A satellite receiver lies on the flat roof of a police quadcopter and needs a rainproof cover that radio signals pass through. With the middle of the roof surface as datum, the receiver and its 45 mm square ground plate reach 11 mm up; the roof has four 2.9 mm holes on 42 x 53 mm, each in a recess 7 mm across and 0.8 deep, for M2.5 screws that come from inside and end 3 mm above the surface. A foam gasket, 60.5 x 69.5 mm outside, 3 wide and 2 thick, lies between roof and cover and seals when squeezed to 1.3 mm; the cover sees wind, drizzle and handling, and 30 are made a year.

Metal would blind the receiver, so the cover is PA12, with a paint free of metal. Sintering suits 30 a year and forms the bosses in the same step. It is printed top down.

The hood is 14 mm high outside and 12.4 inside, which leaves 1.4 mm over the receiver. Its sides lean in from 59 x 68 mm at the foot to 52 x 61 at the top, and the top edge is rounded by 2 mm.

A flange of 63 x 72 mm surrounds the foot. Under it a rebate 1.3 mm deep takes the gasket. The 1 mm lip outside the rebate lands on the roof, so the foam is squeezed by a third however hard the screws are turned.

Four bosses, 6.5 mm across, stand inside on the screw pattern, just clear of the ground plate. They reach 0.8 mm below the flange into the roof's recesses and so locate the cover. Each holds a melted-in M2.5 insert, and the outside has no holes.

The model, in CadQuery:

```python
"""Roof cover."""

import cadquery as cq

INSERT_L = 4
WALL = 1.6
RIM_GAP = 1.3
COVER_FLANGE = (63, 72)
COVER_BASE = (59, 68)
COVER_TOP = (52, 61)
COVER_H = 14
COVER_SCREWS = (42, 53)
COVER_FLANGE_T = 2.4
COVER_LIP = 1


def rounded_rect(width, height, radius):
    return cq.Sketch().rect(width, height).vertices().fillet(radius)


def rods(d, z0, z1):
    """Upright cylinders from z0 to z1, at the cover screws."""
    return (
        cq.Workplane("XY", origin=(0, 0, z0))
        .rarray(*COVER_SCREWS, 2, 2)
        .circle(d / 2)
        .extrude(z1 - z0)
    )


def cover_outline(margin):
    return rounded_rect(COVER_FLANGE[0] - 2 * margin, COVER_FLANGE[1] - 2 * margin, 5 - margin)


def cover_loft(height, margin, radius):
    base, top = (
        rounded_rect(size[0] - 2 * margin, size[1] - 2 * margin, radius)
        for size in (COVER_BASE, COVER_TOP)
    )
    return (
        cq.Workplane("XY")
        .placeSketch(base, top.moved(cq.Location(cq.Vector(0, 0, height))))
        .loft()
    )


flange = cq.Workplane("XY").placeSketch(cover_outline(0)).extrude(COVER_FLANGE_T)
rebate = cq.Workplane("XY").placeSketch(cover_outline(COVER_LIP)).extrude(RIM_GAP)

cover = (
    cover_loft(COVER_H, 0, 4)
    .edges(">Z")
    .fillet(2)
    .union(flange)
    .cut(rebate)  # rebate for the gasket
    .cut(cover_loft(COVER_H - WALL, WALL, 3))
    .union(rods(6.5, -0.8, COVER_H - 1))
    .cut(rods(3.5, -0.8, INSERT_L + 1.5))
)

result = cover
```
